In a small robot arm drive, this rotating piece passes 13 N m from the gear carrier to the next limb link and clamps the inner ring of the output bearing. All depths run back from its front face.

The link brings a 7.96 mm spigot, 1.6 mm long, four M2.5 screws on a 14.5 mm circle at 45 degrees, and a hole for a 2.5 mm dowel on that circle at 0 degrees. The bearing's inner ring, 20 mm in bore, lies from 2 to 7 mm. Behind, the carrier has the matching threads and dowel hole, a 20 mm face at 6 mm, round it a shoulder at 7 mm on which the bearing's inner ring rests, and an 8.96 mm hub that rises to 4.5 mm. A fixed housing lip, 27.1 mm in bore, surrounds the front. On the axis a 1.5 mm encoder rod must be held fast. The arm works in dust and meets falls; 400 pieces a year.

Everything here is round and shares one axis, so I turn it from 7075 aluminium and drill the holes afterwards.

The body is a 5.85 mm thick disc. Its 20 mm seat fits the bearing, and a front rim 23.9 mm in diameter bears on the inner ring, well clear of the housing lip. The rim's shoulder lies 2.02 mm deep, while the ring begins at 2 mm. On a 6 mm disc, that 0.02 mm would make the screws clamp a ring of full width before flange and carrier meet. But bearing rings of normal class may be 0.12 mm narrow, and such a ring would be 0.1 mm loose. So I face the back 0.15 mm shorter, to 5.85 mm overall; the narrowest ring is then clamped with 0.05 mm still open between flange and carrier, and one of full width with 0.17 mm.

A front recess, 8 mm across and 2 mm deep, centres the link's spigot. A 9 mm recess behind takes the carrier's hub. The 2.2 mm floor between them has a 1.55 mm hole in which the encoder rod is glued.

At the screw circle 13 N m is 13 / 0.00725 = 1,790 N. Four small screws can't be trusted to hold that by friction alone, so the dowel is pressed into the flange and reaches into both neighbours.

CAD program (FreeCAD, mm):

```python
"""Mini output flange."""

import math

import FreeCAD as App
import Part
from FreeCAD import Vector

PRESS = 0.02
NIP = 0.02  # the screws clamp a bearing ring of full width before the faces beside it meet
RELIEF = 0.15  # faced off the back, so that they clamp a ring 0.12 narrow too
CLEAR = {2: 2.4, 2.5: 2.9, 3: 3.4, 4: 4.5, 5: 5.5, 6: 6.6, 8: 9}
BEARINGS = {"683": (3, 7, 3), "685": (5, 11, 5), "6700": (10, 15, 4), "6001": (12, 28, 8)}


class MINI:
    """A joint module. Its output face is z = 0, its body lies toward -z and its sockets look along +x."""
    bearing = (20, 31, 5)  # crossed roller: bore, outside, width
    pilot_bearing = "683"
    output = (14.5, 2.5, 12)  # bolt circle, thread, screw length
    pilot = 8
    dowel = 2.5

    LIP = 2  # output face to bearing
    race = (bearing[0] + bearing[1]) / 4
    hub = BEARINGS[pilot_bearing][1] + output[1] - 0.5
    z_bearing = -LIP - bearing[2]
    z_flange = z_bearing + 1
    z_hub = z_flange + 1.5


ROD_D = 1.5  # encoder rod


def polar(r, angle):
    return r * math.cos(math.radians(angle)), r * math.sin(math.radians(angle))


def circle_of(diameter, count=6, start=30):
    return [polar(diameter / 2, start + 360 * k / count) for k in range(count)]


def chamfered(points):
    """A half section from corners (r, z) or (r, z, chamfer)."""
    out = []
    for a, b, c in zip([points[-1], *points], points, [*points[1:], points[0]]):
        out += [tuple(b[i] + (n[i] - b[i]) * b[2] / math.dist(n[:2], b[:2]) for i in (0, 1)) for n in (a, c)] if len(b) > 2 else [b]
    return out


def turned(points):
    """Revolves a half section about the z axis."""
    corners = [Vector(r, 0, z) for r, z in chamfered(points)]
    face = Part.Face(Part.makePolygon(corners + corners[:1]))
    return face.revolve(Vector(0, 0, 0), Vector(0, 0, 1), 360)


def drilled(part, points, d, depth):
    """Holes from the output face downward."""
    return part.cut([Part.makeCylinder(d / 2, depth, Vector(x, y, -depth)) for x, y in points])


m = MINI

rim, seat, hub, pilot = m.race - 0.8, m.bearing[0] / 2, m.hub / 2, m.pilot / 2
back = m.z_flange + RELIEF
part = turned([(0, -2), (pilot, -2), (pilot, 0, 0.3), (rim, 0, 0.3), (rim, -m.LIP - NIP), (seat, -m.LIP - NIP), (seat, back, 0.3),
               (hub, back, 0.3), (hub, m.z_hub + 0.3), (0, m.z_hub + 0.3)])
part = drilled(part, circle_of(m.output[0], 4, 45), CLEAR[m.output[1]], -m.z_flange)
part = drilled(part, [(m.output[0] / 2, 0)], m.dowel - PRESS, -m.z_flange)
part = drilled(part, [(0, 0)], ROD_D + 0.05, -m.z_flange)

result = part
Part.show(result)
```
